- Job: one side wall of a deck winch. It carries one end of the drum and shuts off its side.
- Datum: the drum's axis; x forward, z up. The foot plate's top is at z = −980 mm.
- Drum flanges: 1,700 mm across. A seat ring with a 280 mm bore is welded on outside, round the axis.
- Level wind: a 50 mm screw passes at (−1100, 540), with a unit on four M12 screws on a 140 mm circle. Two guide bars, held by M20 bolts, end 130 mm above and below it.
- Cross ties at (−1220, −880), (850, −880), (850, 430) and (−1220, 230), each on four M16 bolts at ±32 mm.
- Connection box: four M12 at (−830 ± 255, −480 ± 160). Stop button: two M4 at (−700, 300 ± 27).
- Guard sheets screw to the top, front and rear edges with M6.
- Load: 80 kN fore and aft at the axis. On the port side the drum's reducer is bolted to the seat ring, and its 72 kNm tips the wall the same way. Upright stiffeners are welded outside.
- Sea air. Four a year.

In its own plane the wall is hardly stressed: on the port side, with the reducer's torque, (80 kN × 0.98 m + 72 kNm) / (12 × 2,230² / 6) = 15 MPa at the foot. The stiffeners, seat ring and ties hold it sideways. So 12 mm of S355 is enough, and it still leaves 3 mm of steel on each side of the M6 threads in its edges.

The wall runs from x = −1,300 to 930 mm and up to z = 950 mm, which covers the drum's 850 mm radius and the level wind's screw and guide bars. The front top corner is cut at 45°, still 1,011 mm from the axis.

The shaft hole is 290 mm, 5 mm back from the seat's bore, so a tool boring that seat never touches this plate. The screw's hole is 56 mm, 3 mm clear all round.

One laser cut makes the outline and large openings. Threads follow by drilling and tapping. Every hole for a face-mounted unit goes right through, so one pattern serves both sides of the winch. Edges are ground to 0.5 mm.

The part in FreeCAD (millimetres):

```python
"""Winch cheek, drawn flat about the drum's axis: X points forward, Y up (the brief's z), and Z through the plate."""

import math
import FreeCAD as App
import Part
from FreeCAD import Vector

CLEAR = {3: 3.4, 4: 4.5, 6: 6.6, 8: 9, 10: 11, 12: 13.5, 16: 17.5, 20: 22, 30: 33}
PITCH = {3: 0.5, 4: 0.7, 6: 1, 8: 1.25, 10: 1.5, 12: 1.75, 16: 2, 18: 2.5, 20: 2.5}
EDGE_BREAK = 0.5  # it is ground off the cut edges that a hand meets; plates up to 300 long are tumbled instead
STOP_BUTTON_Z = 1300
PLATE_T = 20
WINCH = (12000, 1000)  # the drum's axis in the ship; the second figure is its height above the deck
PILOT = 280
WINCH_T = 12
WINCH_AFT = -1300
WINCH_FORE = 930
WINCH_TOP = 950
WINCH_TIES = [(-1220, -880), (850, -880), (850, 430), (-1220, 230)]
POWER_BOX, POWER_SIZE, WINCH_STOP_X = (-830, -480), (480, 380, 250), -700
WIND_X = -1100
WIND_Z = 540
WIND_SPREAD = 130
WIND_CIRCLE = 140


def polar(radius, angle, about=(0, 0)):
    return (about[0] + radius * math.cos(math.radians(angle)), about[1] + radius * math.sin(math.radians(angle)))


def circle_of(count, d, start=0.0, about=(0, 0)):
    return [polar(d / 2, start + 360 * k / count, about) for k in range(count)]


def discs(d, spots):
    return [Part.makeCylinder(d / 2, WINCH_T, Vector(x, y, 0)) for x, y in spots]


def tapped(m, depth):
    """A blind thread from z = 0 downward, with its tapping hole."""
    core, end = (m - PITCH[m]) / 2, -depth - 3 * PITCH[m]
    down = Vector(0, 0, -1)
    thread = Part.makeCylinder(m / 2, depth, Vector(0, 0, 0), down)
    hole = Part.makeCylinder(core, -depth - end, Vector(0, 0, -depth), down)
    tip = Part.makeCone(core, 0, core * math.tan(math.radians(31)), Vector(0, 0, end), down)
    return thread.fuse(hole).fuse(tip).removeSplitter()


def upright_edges(plate, spots):
    """The edges through the plate's thickness at these corners."""
    middles = [Vector(x, y, WINCH_T / 2) for x, y in spots]
    return [e for e in plate.Edges if any((e.CenterOfMass - at).Length < 0.01 for at in middles)]


def cut_edges(plate):
    """The edges round both sides of a flat plate."""
    sides = [f for f in plate.Faces if f.BoundBox.ZLength < 0.01]
    return [edge for side in sides for edge in side.OuterWire.Edges]


def mouths(piece, *sizes):
    """The edges at both ends of the holes of these diameters."""
    return [e for e in piece.Edges if isinstance(e.Curve, Part.Circle) and round(2 * e.Curve.Radius, 2) in sizes]


def steps(first, last, count):
    return [first + (last - first) * k / (count - 1) for k in range(count)]


SIDES = (-1, 1)  # the two signs, for hole patterns about a middle
STOP_SCREWS = [(0, -27), (0, 27)]
WINCH_FOOT = PLATE_T - WINCH[1]
WIND = (WIND_X, WIND_Z)
WIND_BARS = [(WIND_X, WIND_Z + s * WIND_SPREAD) for s in SIDES]
WIND_BOLTS = circle_of(4, WIND_CIRCLE, 45)
TIE_BOLTS = [(i * 32, j * 32) for i in SIDES for j in SIDES]
POWER_SCREWS = [(i * (POWER_SIZE[0] / 2 + 15), j * (POWER_SIZE[1] / 2 - 30)) for i in SIDES for j in SIDES]
WINCH_STOP = (WINCH_STOP_X, STOP_BUTTON_Z - WINCH[1])
STUB_HOLE = PILOT + 10
SHEET_R = 4
SHEET_FOOT = -880
SCREEN_TOP = 740
HOOD_LINE = [(-250, WINCH_TOP), (WINCH_FORE - 450, WINCH_TOP), (WINCH_FORE, WINCH_TOP - 450), (WINCH_FORE, SHEET_FOOT)]
SCREEN_ZS = steps(SHEET_FOOT + 60, SCREEN_TOP - 60, 3)
edge_place = lambda at, angle: App.Placement(Vector(*at, WINCH_T / 2), App.Rotation(Vector(0, 0, 1), Vector(*polar(1, angle), 0)))
HOOD_SCREWS = [edge_place((x, WINCH_TOP), 90) for x in (-200, 400)] + [edge_place((WINCH_FORE, z), 0) for z in (420, -200, -820)]
SCREEN_SCREWS = [edge_place((WINCH_AFT, z), 180) for z in SCREEN_ZS]

about = lambda middles, spots: [(at[0] + x, at[1] + z) for at in middles for x, z in spots]
corners = [(WINCH_AFT, WINCH_FOOT), (WINCH_FORE, WINCH_FOOT), HOOD_LINE[2], HOOD_LINE[1], (WINCH_AFT, WINCH_TOP)]
outline = Part.makePolygon([Vector(x, y, 0) for x, y in corners + corners[:1]])
part = Part.Face(outline).extrude(Vector(0, 0, WINCH_T))
part = part.makeFillet(SHEET_R, upright_edges(part, HOOD_LINE[1:3]))
part = part.makeFillet(60, upright_edges(part, corners[-1:]))

holes = discs(STUB_HOLE, [(0, 0)]) + discs(56, [WIND]) + discs(CLEAR[20], WIND_BARS) + discs(CLEAR[16], about(WINCH_TIES, TIE_BOLTS))
holes += discs(12, about([WIND], WIND_BOLTS) + about([POWER_BOX], POWER_SCREWS)) + discs(4, about([WINCH_STOP], STOP_SCREWS))
holes += [tapped(6, 12).transformed(place.toMatrix()) for place in HOOD_SCREWS + SCREEN_SCREWS]
part = part.cut(holes)
part = part.makeChamfer(EDGE_BREAK, cut_edges(part) + mouths(part, 12, STUB_HOLE))

result = part
Part.show(result)
```
